One of these sits on each end of a servo motor's stator core, and the coils are wound over it; 10,000 are needed a year. The core is 100 mm in the bore with twelve 14 mm teeth, slots with 4 mm mouths that run from radius 52 mm to a twelve-sided floor, its flats 73 mm from the axis and its corners, in mid-slot, 75.5 mm, and three 3.2 mm holes at radius 77 mm, 120° apart, each behind a tooth. Slot liners 0.5 mm thick stand 3 mm out of the core. Each tooth takes 38 wires of 1.5 mm, whose heads build up 6 mm high between radii 54.3 and 72.3 mm. A snap ring of 160.2 mm inside lies against one end of the core. At the other end, 11.5 mm above the core, a flat connection carrier with four 2 mm holes at radius 77.2 mm, 90° apart and each behind a slot, must be located. The winding runs above 110 °C.

Wire pulled tight round a sheet-metal corner would cut its enamel, and the liners' ends need cover too. So each tooth gets a saddle 15 mm wide, the tooth plus two liners, with edges rounded to about 2 mm. It tops out 5 mm above the core, over liners that stand 3 mm proud.

Glass-filled, flame-retardant PA6 stands the heat and winding pull, and this many saddles and walls in one piece call for moulding. The saddles are cored from below to a 2.2 mm roof, which keeps the walls even.

Inner cheeks 20 mm wide and a twelve-sided outer wall keep the wires in place. Both rise to 11.5 mm, 0.5 mm above the coil heads, so the carrier rests on plastic and not on wire.

The base is 159 mm across and fits inside the snap ring. Three 2.7 mm pegs clock it to the core. Four 1.6 mm posts locate the carrier; at the other end they stay unused, so one mould serves both.

The part in CadQuery (millimetres):

```python
"""End insulator."""

from math import cos, radians, sin, tan
import cadquery as cq

SLOTS = 12
SLOT_PITCH = 360 / SLOTS
STATOR_ID = 100
TOOTH_W, TOOTH_FROM, YOKE_AT, SHOE_AT, SLOT_MOUTH, SLOT_R = 14, 53.6, 73, 52, 4, 1
PEG_R = 77
PEG_D = 2.7
PEG_L = 3
PAPER = 0.5
PAPER_PROUD = 3
COIL_FROM = 54.3
COIL_TO = 72.3
SADDLE_R, OUTER_WALL_T, INSULATOR_D = 2, 2.2, 159
SADDLE_H = PAPER_PROUD + SADDLE_R
CHEEK_AT, CHEEK_T, CHEEK_W, CHEEK_H = 51.1, 1.6, 20, 11.5
POST_R = 77.2
POST_D = 1.6
POST_H = 2
POST_BOSS = 3.6


def polar(radius, angle):
    return radius * cos(radians(angle)), radius * sin(radians(angle))


def turn(point, angle):
    c, s = polar(1, angle)
    return point[0] * c - point[1] * s, point[0] * s + point[1] * c


def around(radius, count, first=0):
    return [polar(radius, first + k * 360 / count) for k in range(count)]


def wall_corners(radius):
    """Corners of a polygon with a flat at this radius behind each tooth."""
    return around(radius / cos(radians(SLOT_PITCH / 2)), SLOTS, SLOT_PITCH / 2)


def ring(body, radius=0, first=0):
    """One copy of body per slot, turned about the z axis."""
    shape = body.val()
    return cq.Workplane().polarArray(radius, first, 360, SLOTS).eachpoint(lambda loc: shape.moved(loc))


PEGS = around(PEG_R, 3, 30)
POSTS = around(POST_R, 4, 45)


def slot_outline():
    """A slot about the x axis, from its mouth round to its mouth."""
    half = [(STATOR_ID / 2 - 2, -SLOT_MOUTH / 2), (SHOE_AT, -SLOT_MOUTH / 2),
            turn((TOOTH_FROM, TOOTH_W / 2), -SLOT_PITCH / 2), turn((YOKE_AT, TOOTH_W / 2), -SLOT_PITCH / 2)]
    return [*half, (YOKE_AT / cos(radians(SLOT_PITCH / 2)), 0), *[(x, -y) for x, y in reversed(half)]]


wall, saddle = YOKE_AT + 0.1, TOOTH_W + 2 * PAPER
wall_h = CHEEK_H - PAPER_PROUD
deck = cq.Plane(origin=(0, 0, PAPER_PROUD))

# Outer wall that keeps the coil heads, with bosses for the posts
part = cq.Workplane(deck).polyline(wall_corners(wall + OUTER_WALL_T)).close().extrude(wall_h, taper=0.6)
bosses = cq.Workplane(deck).pushPoints(POSTS).circle(POST_BOSS / 2).extrude(wall_h, taper=0.6)
inside = (
    cq.Workplane(deck)
    .polyline(wall_corners(wall))
    .close()
    .workplane(offset=wall_h)
    .polyline(wall_corners(wall + wall_h * tan(radians(0.6))))
    .close()
    .loft()
)
part = part.union(bosses).cut(inside)

# Base with the sheets' slots, which the liners run through
outline = slot_outline()
slot_sketch = (
    cq.Sketch()
    .polygon([*outline, outline[0]])
    .vertices(cq.selectors.BoxSelector((SHOE_AT + 0.5, -50, -1), (INSULATOR_D, 50, 1)))
    .fillet(SLOT_R)
)
slot = cq.Workplane().placeSketch(slot_sketch).extrude(PAPER_PROUD)
base = (
    cq.Workplane()
    .circle(INSULATOR_D / 2)
    .circle(STATOR_ID / 2 + 0.2)
    .extrude(PAPER_PROUD)
    .cut(ring(slot, first=SLOT_PITCH / 2))
)
part = part.union(base)

# Round-edged saddles that cover the liners' cut ends, cored out from below, and inner cheeks
saddle_body = (
    cq.Workplane(deck)
    .box(wall - CHEEK_AT + 0.5, saddle, SADDLE_H - PAPER_PROUD, centered=(False, True, False))
    .edges("|X and >Z")
    .fillet(SADDLE_R - 0.1)
)
core = (
    cq.Workplane()
    .rect(COIL_TO - COIL_FROM, TOOTH_W - 2 * OUTER_WALL_T)
    .extrude(SADDLE_H - OUTER_WALL_T)
    .edges("|Z")
    .fillet(1)
)
cheek = (
    cq.Workplane(deck)
    .placeSketch(cq.Sketch().rect(CHEEK_T, CHEEK_W).vertices().fillet(0.6))
    .extrude(wall_h, taper=0.6)
)
part = (
    part.union(ring(saddle_body, CHEEK_AT))
    .cut(ring(core, (COIL_FROM + COIL_TO) / 2))
    .union(ring(cheek, CHEEK_AT))
)

pegs = cq.Workplane().pushPoints(PEGS).circle(PEG_D / 2).extrude(-PEG_L)
posts = cq.Workplane(origin=(0, 0, CHEEK_H)).pushPoints(POSTS).circle(POST_D / 2).extrude(POST_H)

result = part.union(pegs).union(posts)
```
